This cover closes the cable side of a robot's shoulder, holds the arm's support bearing and stops the arm at both ends of its swing. Datum: the arm's pitch axis, and distances along it from the shoulder's centre plane.

The shoulder ends at 46 mm in a flat face about 89 wide, from 61 below the axis to 38.5 above, with a round top. It has a 60 mm bore on the axis, a cable way 28 wide that opens into the face from the bore down to 55 below the axis, and M3 threads at (±37.5, -36) and (±27, 25). The arm's cheek runs outside, from 56 mm on.

The bearing is 25 x 37 x 7, its outer face at 54.5. A cable bundle passes through its middle.

The cheek has a lug 10 wide, between radii 21.5 and 38.5, that reaches in to 48 mm. It starts straight down and swings 82° forward and 93° aft. Half a degree later it must land on a 15 x 7 x 2 rubber pad, centred at radius 28.7, with up to 73 N m. Expect splashes and polishing dust. 150 a year.

Bearing seat and stop belong in one stiff piece, so the cover is milled from 6061-T6, 8.5 mm thick, from the joint at 46 mm to 54.5. It continues the shoulder's outline.

A spigot 59.94 across and 2 mm long centres it in the 60 mm bore. Flange sealant in the joint keeps splashes out of the cable way. The seat is bored 36.98 for a light press and is 7 deep; behind it a 32 mm hole leaves a shoulder for the outer ring and lets the cables through.

The lug runs in a curved groove from radius 21 to 39 and 7 deep, with flat ends for the pads. That leaves 2.5 mm between groove and bearing seat. The floor is 1.5 mm thick outside the spigot, and spans the cable way there, but the stop's force goes into the groove's end walls.

The four screws hold the stop torque by friction: 73 N m over radii that add up to 178 mm is 410 N each, or 2.7 kN of preload at 0.15. Under a 5.5 mm head that is about 190 MPa, which the alloy bears. In the M3 thread it is about 540 MPa, too near the 580 MPa proof stress of class 8.8, so the screws are class 12.9. The heads lie sunk, clear of the cheek.

The part in CadQuery (millimetres):

```python
"""Shoulder cover. y runs along the pitch axis from the shoulder's centre plane, z is up, and forward is -x."""

import math
import cadquery as cq


def polar(radius, angle, centre=(0, 0)):
    return centre[0] + radius * math.cos(math.radians(angle)), centre[1] + radius * math.sin(math.radians(angle))


def plane_y(y):
    """The workplane (x, z) at y; extrusions from it run toward -y."""
    return cq.Workplane("XZ", origin=(0, y, 0))


J2_HEIGHT = 190
J2_RANGE = (-93, 82)
CLEARANCE = {2: 2.3, 2.5: 2.9, 3: 3.4, 4: 4.5, 5: 5.5, 8: 9}
SLIP, GRIP = 0.03, 0.02  # play of the spigot, a side; interference of the bearing's outer ring, on the diameter
MARK_WIDTH = 1.6  # each axis has a pair of zero marks, one on each link
SUPPORT_BEARING = (25, 37, 7, 28.8)
SUPPORT_SHOULDER = 32

# A lug that is one piece with its link runs in a groove of the next link, and lands on a rubber pad at each end of it.
OVERTRAVEL = 0.5
PAD_THICK = 2
PAD_WIDTH = 7
STOP_ANGLE = 270  # of the lug, in this pose
STOP_LUG = 10  # width
STOP_RADII = (21, 39)  # of the groove
STOP_DEPTH = PAD_WIDTH
STOP_CORNER = 1.6
STOP_ENDS = (STOP_ANGLE - J2_RANGE[1] - OVERTRAVEL, STOP_ANGLE - J2_RANGE[0] + OVERTRAVEL)


def stop_groove(y):
    """Part of a ring, with flat ends that lie beyond its first and last radius."""
    start, end = STOP_ENDS
    middle = (start + end) / 2
    inner, outer = STOP_RADII
    more_in, more_out = [math.degrees(math.asin((STOP_LUG / 2 + PAD_THICK) / r)) for r in STOP_RADII]
    return (
        plane_y(y)
        .moveTo(*polar(inner, start - more_in))
        .threePointArc(polar(inner, middle), polar(inner, end + more_in))
        .lineTo(*polar(outer, end + more_out))
        .threePointArc(polar(outer, middle), polar(outer, start - more_out))
        .close()
        .extrude(STOP_DEPTH)
        .edges("|Y")
        .fillet(STOP_CORNER)
    )


SHOULDER_FOOT = 129
SHOULDER_HALF, SHOULDER_SPLIT, SHOULDER_BULGE, SHOULDER_ARC, SHOULDER_CORNER = 54.5, 46, 53, 127, 10
SHOULDER_FACE, SHOULDER_TOP, SHOULDER_CREASE = 45.3, 38.5, -3.5
SHOULDER_LOW = SHOULDER_FOOT - J2_HEIGHT
J2_MARK = (-41.8, 10.5)  # x of its floor, length
SHOULDER_SCREWS, SHOULDER_SCREW_SEAT, COVER_MARK_DEPTH = [(-37.5, -36), (37.5, -36), (-27, 25), (27, 25)], 50, 7
SHOULDER_ROOM = 60


def bulge(y):
    """Half the shoulder's length along x, at y."""
    return SHOULDER_BULGE - SHOULDER_ARC + math.sqrt(SHOULDER_ARC**2 - y**2)


side = (
    plane_y(0)
    .moveTo(SHOULDER_FACE, SHOULDER_LOW - 1)
    .lineTo(SHOULDER_FACE, SHOULDER_CREASE)
    .threePointArc((38, 22), (22, SHOULDER_TOP))
    .lineTo(-22, SHOULDER_TOP)
    .threePointArc((-38, 22), (-SHOULDER_FACE, SHOULDER_CREASE))
    .lineTo(-SHOULDER_FACE, SHOULDER_LOW - 1)
    .close()
    .extrude(SHOULDER_HALF + 1, both=True)
    .edges("|Y and >Z")
    .fillet(20)
)

middle_y = (SHOULDER_SPLIT + SHOULDER_HALF) / 2
cover = (
    cq.Workplane("XY", origin=(0, 0, SHOULDER_LOW))
    .moveTo(-bulge(SHOULDER_SPLIT), SHOULDER_SPLIT)
    .lineTo(bulge(SHOULDER_SPLIT), SHOULDER_SPLIT)
    .threePointArc((bulge(middle_y), middle_y), (bulge(SHOULDER_HALF), SHOULDER_HALF))
    .lineTo(-bulge(SHOULDER_HALF), SHOULDER_HALF)
    .threePointArc((-bulge(middle_y), middle_y), (-bulge(SHOULDER_SPLIT), SHOULDER_SPLIT))
    .close()
    .extrude(SHOULDER_TOP - SHOULDER_LOW + 1)
    .edges("|Z and >Y")
    .fillet(SHOULDER_CORNER)
    .intersect(side)
    .union(plane_y(SHOULDER_SPLIT).circle((SHOULDER_ROOM - 2 * SLIP) / 2).extrude(2))
)

# seat of the support bearing, with a lead-in chamfer, and the screw holes
outside = cq.Workplane("ZX", origin=(0, SHOULDER_HALF, 0))
cover = (
    cover.copyWorkplane(outside)
    .cboreHole(SUPPORT_SHOULDER, SUPPORT_BEARING[1] - GRIP, SUPPORT_BEARING[2])
    .edges(cq.selectors.NearestToPointSelector((0, SHOULDER_HALF, 0)))
    .chamfer(0.5)
    .copyWorkplane(outside)
    .pushPoints([(z, x) for x, z in SHOULDER_SCREWS])
    .cboreHole(CLEARANCE[3], 6, SHOULDER_HALF - SHOULDER_SCREW_SEAT)
)

cover = cover.cut(stop_groove(SHOULDER_HALF))

# zero mark of J2
cover = cover.cut(
    plane_y(SHOULDER_HALF)
    .center(-SHOULDER_FACE, 0)
    .slot2D(2 * (SHOULDER_FACE + J2_MARK[0]), MARK_WIDTH)
    .extrude(COVER_MARK_DEPTH)
)

result = cover
```
